When a worker opens our 27 kV cutout under load, a sprung blade breaks 50 A inside a narrow chute. Design the half on the fuse tube's side, 20,000 a year. It should squeeze the arc and help to cool it.

Datum: on the chute's rear edge, midway between the bracket's 5.4 mm holes, in the blade's middle plane, where the halves meet; x outward, y up, depths from that plane.

- Blade: 3 mm thick. Its tip leaves its contact at x = 79 and whips to about x = 208, rising to y = 5; its shank comes from below. On closing it enters from the outer end, perhaps a few millimetres aside.
- Steel bracket: 3 mm thick, between the halves to x = 18, 65 mm high, with 5.4 mm holes at (9.5, ±24.5).
- Arc contact: 20 mm wide, x = 4 to 85. Two rivets at (10.5, ±5) hold it to the bracket; their heads reach depth 4.1. Behind it at x = 67 a spring, 5.4 mm inside, pushes with 15 N; its outer end is at depth 10.5.

The hood's side is at depth 26, the passing holder at 34. Expect sun and rain.

The arc is cooled by the wall itself: acetal gives off gas when the arc touches it. Each half holds 2.5 mm of the slot, 5 mm in all for the 3 mm blade, so the arc stays close to both walls. A UV-stabilised grade is used.

The slot is open below and at the outer end, where the shank passes. Toward that end the wall flares by 25°, to catch a blade that arrives aside.

At the rear, a recess 1.5 mm deep takes half the bracket's thickness, and two rivets clamp the halves to it. The recess runs to x = 18, where the bracket ends, at its full height of 65.6 mm, and so leaves 0.3 mm of play over the bracket's upper edge. If it stopped at x = 9, the rim's inner face, at y = 32.5, would touch that edge from there on. Four ears with 3.2 mm holes hold the rim closed. A pocket gives the arc contact room to spring outward; a peg on its floor, 2 mm high, centres the spring.

The walls are 2.5 mm thick. Outside, ribs 1.7 mm wide and 2.5 mm high, 30 mm apart, stiffen the large panel without thickening it. Pocket, ribs and outer edge have 1.5° of draft and nothing is undercut, so the mould needs no slides.

The model, in build123d:

```python
"""Back shell."""

from math import radians, tan
from build123d import *

CHUTE_OUTLINE = [(0, 35, 4), (0, -40, 4), (92, -99, 30), (150, -116, 12), (168, -92, 20), (199, -87, 12), (231, -3, 30), (93, 35, 20)]
CHUTE_MOUTH = [(96, -80), (70, -130), (250, -130), (250, 30), (190, 30), (175, -10)]  # where the slot is open
WALL, SLOT, RIB_H, RIB_W, RIM_W, DRAFT = 2.5, 2.5, 3, 2, 2.2, 1.5
RIB_PITCH, RIB_SETS = 30, [(-46.5, 61.5, 5), (14, -53.5, 4)]  # angle, offset of the middle, count
CREASE, CREASE_ANGLE, FLARE, RIB_FLARE = (191, 5), -15, 25, 20
POCKET_FROM, POCKET_TO, POCKET_W, POCKET_H = 16, 89, 32, 13
EARS, EAR_R, EAR_T = [(66, 42, 0), (168, 22, -16), (35, -69, 147), (78, -97, 147)], 5.5, 4  # place and direction
CHUTE_RIVETS = [(9.5, 24.5), (9.5, -24.5)]
CHUTE_HOLE, SMALL_HOLE, CHUTE_GRIP = 5.2, 3.2, 9
BRACKET_T = 3
TONGUE_L, TONGUE_W = 18, 65  # between the shells
ARC_SPRING_X = 67
ON = (Align.CENTER, Align.CENTER, Align.MIN)
UNDER = (Align.CENTER, Align.CENTER, Align.MAX)
SIDE = Rot(90, 0, 0)  # stands a sketch upright, with its y along z


def outline(corners):
    """A polygon with rounded corners."""
    face = Face(Wire.make_polygon([corner[:2] for corner in corners]))
    for x, y, radius in (corner for corner in corners if len(corner) == 3):
        face = face.fillet_2d(radius, [face.vertices().sort_by_distance((x, y, 0))[0]])
    return face


def below_flare(height, angle=FLARE):
    """All that lies under a level which rises beyond the crease of the chute's mouth."""
    plane = Plane(Pos(*CREASE) * Rot(0, 0, CREASE_ANGLE) * SIDE)
    with BuildPart() as below:
        with BuildSketch(plane):
            add(outline([(-250, 0), (60, 0), (60, height + 60 * tan(radians(angle))), (0, height), (-250, height)]))
        extrude(amount=200, both=True)
    return below.part


def rear_step(level):
    """The wedge by which a face of the wall steps in to lie on the bracket."""
    low = level - SLOT + BRACKET_T / 2
    with BuildPart() as step:
        with BuildSketch(Plane.XZ):
            add(outline([(0, low), (TONGUE_L, low), (TONGUE_L + 6, level), (0, level)]))
        extrude(amount=80, both=True)
    return step.part


def chute_envelope():
    with BuildPart() as envelope:
        extrude(outline(CHUTE_OUTLINE), amount=30, taper=DRAFT)
    return envelope.part


def chute_room():
    """The hollow of one shell: half the slot, the bracket's seat and the pocket of the arc contact."""
    with BuildPart() as room:
        with BuildSketch():
            offset(outline(CHUTE_OUTLINE), -WALL)
            add(outline(CHUTE_MOUTH))
        extrude(amount=30)
        add(below_flare(SLOT), mode=Mode.INTERSECT)
        add(rear_step(SLOT), mode=Mode.SUBTRACT)
        Box(2 * TONGUE_L, TONGUE_W + 0.6, BRACKET_T / 2, align=ON)  # centred on the rear edge: half of it takes the bracket
        for start, height in ((0, SLOT + WALL + RIB_H), (POCKET_FROM, POCKET_H)):
            with BuildSketch(), Locations(((start + POCKET_TO) / 2, 0)):
                RectangleRounded(POCKET_TO - start - 2 * WALL, POCKET_W - 2 * WALL, 1)
            extrude(amount=height - WALL, taper=DRAFT)
        with Locations((ARC_SPRING_X, 0, POCKET_H - WALL)):  # peg for the spring
            Cone(2.3, 2.6, 2, align=UNDER, mode=Mode.SUBTRACT)
        add(chute_envelope(), mode=Mode.INTERSECT)
    return room.part


def make_front_shell():
    face = SLOT + WALL
    with BuildPart() as panel:  # the sunk field inside the rim
        with BuildSketch():
            offset(outline(CHUTE_OUTLINE), -RIM_W)
        extrude(amount=30)
        add(below_flare(face) - rear_step(face), mode=Mode.SUBTRACT)
        Box(2 * POCKET_FROM, 200, CHUTE_GRIP, mode=Mode.SUBTRACT)  # leaves the flange for the rivets
    with BuildPart() as ribs:
        for angle, middle, count in RIB_SETS:
            with BuildSketch(), Locations(Rot(0, 0, angle) * Pos(0, middle)), GridLocations(0, RIB_PITCH, 1, count):
                Rectangle(600, RIB_W)
            extrude(amount=30, taper=DRAFT)
        with BuildSketch(), Locations((POCKET_FROM, 0)):  # along the flange's edge
            Rectangle(RIB_W, 200)
        extrude(amount=face + 1, taper=DRAFT)
        add(below_flare(face + RIB_H - 0.5, RIB_FLARE), mode=Mode.INTERSECT)
    with BuildPart() as shell:
        add(chute_envelope())
        add(below_flare(face + RIB_H), mode=Mode.INTERSECT)
        add(panel.part - ribs.part, mode=Mode.SUBTRACT)
        for start, height in ((1, face + RIB_H), (POCKET_FROM, POCKET_H)):
            with BuildSketch(), Locations(((start + POCKET_TO) / 2, 0)):
                RectangleRounded(POCKET_TO - start, POCKET_W, 1.5)
            extrude(amount=height, taper=DRAFT)
        for x, y, angle in EARS:
            with BuildSketch(), Locations(Pos(x, y) * Rot(0, 0, angle)):
                add(outline([(-13.5, -8.5), (13.5, -8.5), (0, 9, EAR_R)]))
            extrude(amount=EAR_T, taper=DRAFT)
        add(chute_room(), mode=Mode.SUBTRACT)
        with Locations(*[ear[:2] for ear in EARS]):
            Hole(SMALL_HOLE / 2)
        with Locations(*CHUTE_RIVETS):
            Hole(CHUTE_HOLE / 2)
    return shell.part


result = make_front_shell().mirror(Plane.XY)
```
